Three of these, at 120°, grip the shank in a drill chuck. Sizes are taken from the chuck's axis and from the jaw's rear face, with the jaws shut.

- Shanks: round, 1 to 13 mm, hardened or soft.
- Hood: a 20° half-angle cone backs the jaw. Its surface, carried on, is at 4.9 mm radius 20 mm ahead of the rear face. Its smallest real radius is 8.2 mm.
- Guide: a slot 4.1 mm wide; beside it, tracks 5.5 mm wide overall lie 1.35 mm under the cone's surface and must lift the jaw outward.
- Driver: pushes on the rear face and pulls by a T-slot, 2 mm high, with a 2.55 mm throat through a 1.5 mm lip.
- The jaw moves 6.55 mm outward, inside a 17.45 mm radius.
- Load: 5 kN from behind and 10 kN on the shank.
- No specially drawn sections.
- 60,000 a year.

The jaw slides and grips under 10 kN, so it needs hardness all through: 100Cr6. It has one T-section along its sloping back, so I cut blanks on the slant from flat bar, mill them from both sides, harden them, and grind the back, web, heel and gripping land.

The web is 4 mm wide. Ribs 5.2 mm wide and 1.2 mm deep run along the back and ride on the guide's tracks. The back has a 7 mm radius, less than the cone's smallest, so it bears along its middle and not on its edges.

The front is a 120° edge, so three jaws close on each other. A flat 0.25 mm from the axis blunts it, which still closes to 0.5 mm. The grip is 20 mm long.

At the rear, a 2.4 mm neck leaves a heel 1.85 mm thick for the T-slot. The heel is cut off at 10.4 mm radius, which keeps the open jaw's corners at 17.15 mm.

The part in CadQuery (millimetres):

```python
"""Jaw. The origin lies on the chuck's axis when the jaws are shut; x points outward."""

from math import cos, radians, sin, sqrt
import cadquery as cq

CONE = 20  # half-angle of the jaw seat
EDGE = 0.3
JAW_L, JAW_DEPTH, LAND_R = 20, 10.4, 0.25
TIP_R, BACK_R, WEB_W, RIB_W, RIB_T = 4.9, 7, 4, 5.2, 1.2
HEEL_T, HEEL_NECK_W, HEEL_NECK_L = 1.85, 2.4, 1.9


def polar(r, angle):
    return r * cos(radians(angle)), r * sin(radians(angle))


def back_plane(z):
    """Square to a jaw's back, whose tip is at z: x points out of the back."""
    return cq.Plane(origin=(TIP_R, 0, z), xDir=(cos(radians(CONE)), 0, sin(radians(CONE))),
                    normal=(-sin(radians(CONE)), 0, cos(radians(CONE))))


# T-section: web and ribs
rib_x = sqrt(BACK_R**2 - (RIB_W / 2) ** 2) - BACK_R  # where the round back meets the ribs' sides
jaw = (
    cq.Workplane(back_plane(JAW_L))
    .moveTo(-2 * BACK_R, -WEB_W / 2)
    .lineTo(-RIB_T, -WEB_W / 2)
    .lineTo(-RIB_T, -RIB_W / 2)
    .lineTo(rib_x, -RIB_W / 2)
    .threePointArc((0, 0), (rib_x, RIB_W / 2))
    .lineTo(-RIB_T, RIB_W / 2)
    .lineTo(-RIB_T, WEB_W / 2)
    .lineTo(-2 * BACK_R, WEB_W / 2)
    .close()
    .extrude(2 * JAW_L, both=True)
)

# 120 degree gripping edge with its land
edge = [polar(2 * LAND_R, 60), polar(RIB_W, 60), (JAW_DEPTH, RIB_W)]
grip = cq.Workplane("XY").polyline([(x, -y) for x, y in edge] + edge[::-1]).close().extrude(JAW_L)
jaw = jaw.intersect(grip).faces(">Z").edges("%ELLIPSE").chamfer(EDGE)

# neck of the heel
neck = (
    cq.Workplane("XY")
    .workplane(offset=HEEL_T)
    .rarray(1, HEEL_NECK_W + RIB_W, 1, 2)
    .rect(3 * JAW_DEPTH, RIB_W)
    .extrude(HEEL_NECK_L)
)

result = jaw.cut(neck)
```
